At each end of a toy's steel axle a small piece must carry a paddle wheel that a child pushes on with no more than 20 N and can pull off again. From the axle's middle, the axle's last 6 mm are 1.7 mm across, knurled 0.05 mm proud over 5 mm, and end at 62 mm; the wheel's socket is a hexagon 9.4 mm across flats that opens at 55 mm and has its floor at 63.8 mm. If one wheel is blocked the whole 14 mN·m passes through one hub, wet or dry, and 200,000 are needed a year.

With 14 mN·m on a 0.85 mm radius, the knurl sees about 16 N, so the axle needs a long hold. The bore is 1.68 mm and 5.7 mm deep, nearly the whole thin end. It grips the knurl in a core of 4.4 mm diameter.

Outside, the hub is a hexagon 9.3 mm across flats and 7.5 mm long, ending on the socket's floor. The hexagon carries the torque. Three small crush ribs, 0.1 mm over the socket's size, only take up the play, which keeps the push low.

A solid hexagon would sink, so the ABS moulding is hollow, with a shell of about 1.2 mm joined to the core by three 1.1 mm spokes. The crush ribs lie on the flats between the spokes, where the shell can spring. The closed outer end is chamfered to find the socket.

CAD program (CadQuery, mm):

```python
"""Axle hub. Origin: the middle of its open, inner end."""

from math import cos, radians, sin, tan
import cadquery as cq

WALL = 1.2
DRAFT, ROUND_DRAFT = 0.6, 1
PLAY = 0.2  # running fits, on the diameter
GRIP = 0.2  # push fits, on the diameter: taken up by crush ribs, or by a wall that springs
CRUSH_RIB_D = 0.9
LIGHT_GRIP = 0.02  # under a knurl, which stands 0.05 proud
LEAD_IN = 0.3
OVERALL_W = 130
HUB_AF, HUB_L, HUB_CORE_D = 9.4, 7.5, 4.4
HUB_END = OVERALL_W / 2 - WALL
AXLE_L = 124
AXLE_END_D = 1.7


def boss(at, d, z, draft=ROUND_DRAFT):
    """A drafted round: diameter d at z[0], narrower at z[1]."""
    height = abs(z[1] - z[0])
    base, way = cq.Vector(*at, z[0]), cq.Vector(0, 0, z[1] - z[0])
    if draft:
        top_r = d / 2 - height * tan(radians(draft))
        solid = cq.Solid.makeCone(d / 2, top_r, height, base, way)
    else:
        solid = cq.Solid.makeCylinder(d / 2, height, base, way)
    return cq.Workplane(obj=solid)


def mouth(at, d, z, way):
    """The lead-in of a hole of diameter d that runs from height z along way."""
    return boss(at, d + 2 * LEAD_IN, (z, z + way * (LEAD_IN + 0.1)), draft=45)


def crush_ribs(radius, z, start=0, at=(0, 0), grip=GRIP, draft=2):
    """Three ribs that stand half the grip over a mating radius at z[0], and sink toward z[1]."""
    reach = radius + (grip - CRUSH_RIB_D) / 2
    return [
        boss((at[0] + reach * cos(angle), at[1] + reach * sin(angle)), CRUSH_RIB_D, z, draft=draft)
        for angle in (radians(start + 120 * k) for k in range(3))
    ]


def hexagon(af, height):
    """A drafted hexagon, af across its flats at z = 0, with a corner on +x."""
    return cq.Workplane("XY").polygon(6, af / cos(radians(30))).extrude(height, taper=DRAFT)


depth = AXLE_L / 2 - HUB_END + HUB_L
hub = hexagon(HUB_AF - PLAY / 2, HUB_L).faces(">Z").edges().chamfer(0.5)
for rib in crush_ribs(HUB_AF / 2, (0, HUB_L - WALL), 90):
    hub = hub.union(rib)

# The hollow leaves a core and three spokes
hollow = hexagon(HUB_AF - 2 * WALL, HUB_L - WALL).cut(
    boss((0, 0), HUB_CORE_D, (0, HUB_L), draft=-DRAFT)
)
spoke = cq.Workplane("XY").center(HUB_AF / 4, 0).rect(HUB_AF / 2, 1.1).extrude(HUB_L, taper=-DRAFT)
for angle in (30, 150, 270):
    hollow = hollow.cut(spoke.rotate((0, 0, 0), (0, 0, 1), angle))

hub = (
    hub.cut(hollow)
    .cut(boss((0, 0), AXLE_END_D - LIGHT_GRIP, (0, depth), draft=0))
    .cut(mouth((0, 0), AXLE_END_D - LIGHT_GRIP, 0, 1))
)

result = hub
```
